A robot's mast casing hangs through its chassis and needs a guard against rubble below the frame. Two of these parts, one turned by 180°, surround it; each covers one side, up to the casing's lengthwise centre plane.

Datum: the casing's centre, at the underside of the chassis plate; x forward.
- The casing is 350 mm long in x and 296 mm wide, and ends 318 mm below the plate. It is lowered in by crane after the guard is fixed, and needs at least 10 mm of room all round.
- The plate is flat mild steel. Its opening is 302 mm wide and runs from x = -340 to 178.
- A cable trough is welded on behind the casing and comes down with it. Its open front edge is at x = -193. The guard's rear wall closes it.
- Nothing may hang lower than 330 mm below the plate. Equipment boxes start 245 mm to each side.

Loads are knocks only. We need 120 a year.

The guard has to surround a casing that comes in later, from above. A closed box of four bends would trap itself round the brake's punch. A U with two bends comes off freely, and two identical ones meet edge to edge on the centre plane.

I cut it from 2 mm DC01 and bend it with a 2 mm inside radius. The sheet only takes knocks, and it welds readily to the plate above. The rear wall crosses the plate's opening and has plate over it for only 13 mm at each side. So each half is welded to the plate, and at the rear the two are welded to each other as well. That weld is laid from outside and ground flush, so that casing and trough keep their room. The guard's inner faces stand 14 mm off the casing at the sides, 4 mm more than it needs, and 10 mm at front and rear.

The rear wall's outer face lies at x = -187, 6 mm in front of the trough's edge, so it closes the trough without touching it. On the way down the plate's opening lets the casing drift 3 mm forward, which still leaves 3 mm. That is why the guard is 374 mm long outside: with 14 mm of room at front and rear too it would be 382 mm, only 2 mm in front of the trough, which could then land on the rear wall. At 328 mm deep, the guard reaches 10 mm below the casing and still keeps inside the ground clearance. The legs are plain, with no flanges or holes.

CAD program (CadQuery, mm):

```python
"""Well half. Its lower edge is on z = 0; the brief's datum, the underside of the chassis plate, is at z = 328.
The two halves are welded to the plate, and at the rear to each other, from outside and ground flush."""

import cadquery as cq

BELLY_Z = 400
WELL_GAP, WELL_END_GAP, WELL_Z, WELL_T = 16, 12, 72, 2  # gaps from the casing to the guard's outer faces: at the sides; at front and rear, where the trough comes down close behind
MAST_X0 = -5
MAST_X1 = 345
MAST_Y = 148

x, y = (MAST_X1 - MAST_X0) / 2 + WELL_END_GAP, MAST_Y + WELL_GAP  # outer faces
height = BELLY_Z - WELL_Z
bend_r = WELL_T  # inside radius

inside = (
    cq.Workplane("XY", origin=(0, WELL_T - y, 0))
    .box(2 * (x - WELL_T), y - WELL_T, height, centered=(True, False, False))
    .edges("|Z and <Y")
    .fillet(bend_r)
)

well = (
    cq.Workplane("XY", origin=(0, -y, 0))
    .box(2 * x, y, height, centered=(True, False, False))
    .edges("|Z and <Y")
    .fillet(bend_r + WELL_T)
    .cut(inside)
)

result = well
```
